A lid board closes a toy fridge. It goes on last and locks in what was put in before it.
- Datum: the outer face of the left upright, and the front edges.
- Two uprights, each 9 mm thick and 150 mm deep, end at one height. Their outer faces are 161 mm apart.
- A 3 mm back panel, centred 139 mm behind the front, stands 1.7 mm above the uprights' ends. It reaches about 2 mm into each upright.
- The upper door's 5 mm pin rises 5.9 mm above the uprights' ends, 16.5 mm from the datum and 7 mm behind the front. With the door lifted it rises 6.5 mm. It can push sideways with 364 N.
- The board may overhang each upright by up to 3 mm.
- No slot may show from outside.
- It is fixed with a hand screwdriver. Needed: 20,000 a year.

Everything this board holds enters from below, so its underside does the work. The pin hole is 5.4 mm wide and 7 mm deep, which takes the pin even with the door lifted. In 9 mm MDF that leaves 2 mm above it. The pin bears at 364 / (5 x 5.6) = 13 MPa, allowing for a small chamfer on its tip; MDF takes about 30.

The groove for the back is 3.4 mm wide and 2.5 mm deep. It stops 5.3 mm short of each end, above the uprights, so nothing shows from the side.

The board is 162 x 150 mm, routed and painted. It overhangs each upright by 0.5 mm, so an upright slightly out of place still lies under it. Four countersunk screws go down into the uprights' ends, 25 mm from front and back.

CAD program (CadQuery, mm):

```python
"""Fridge top, the right way up. x = 0 is the board's left end, 0.5 mm outside the left upright's outer face; y = 0 is the front, z = 0 the underside."""

import cadquery as cq

T = 9  # board thickness
EDGE_R, CORNER_R = 1, 1.5  # eased edges, outer corners of an outline
DEPTH = 150
FRIDGE_W = 143  # clear opening
WALL_X = T + FRIDGE_W  # left face
TOP_OVER = 0.5
BACK_T, BACK_PLAY = 3, 0.4  # backs stand in grooves
GROOVE_Y, GROOVE_W, GROOVE_DEEP = 139, BACK_T + BACK_PLAY, 2.5
SCREW_HEAD = 6
CLEAR_D = 3.3
SCREW_IN = 25  # from the front and the back
RUNNING_FIT = 0.4
PIVOT_IN = 7.5
PIVOT_Y = 7  # pins stand back from the boards' front edges
PIN_D = 5
PIVOT_DEEP = 7

SCREWS = [(TOP_OVER + x + T / 2, y) for x in (0, WALL_X) for y in (SCREW_IN, DEPTH - SCREW_IN)]

piece = (
    cq.Workplane("XY")
    .box(WALL_X + T + 2 * TOP_OVER, DEPTH, T, centered=False)
    .edges("|Z")
    .fillet(CORNER_R)
    .faces("|Z")
    .edges()
    .fillet(EDGE_R)
)

groove = (
    cq.Workplane("XY")
    .center(TOP_OVER + (T + WALL_X) / 2, GROOVE_Y)
    .slot2D(FRIDGE_W + 2 * GROOVE_DEEP + GROOVE_W, GROOVE_W)
    .extrude(GROOVE_DEEP)
)

pivot = (
    cq.Workplane("XY")
    .center(TOP_OVER + T + PIVOT_IN, PIVOT_Y)
    .circle((PIN_D + RUNNING_FIT) / 2)
    .extrude(PIVOT_DEEP)
)

result = (
    piece.cut(groove)
    .cut(pivot)
    .faces(">Z")
    .workplane(origin=(0, 0, 0))
    .pushPoints(SCREWS)
    .cskHole(CLEAR_D, SCREW_HEAD, 90)
)
```
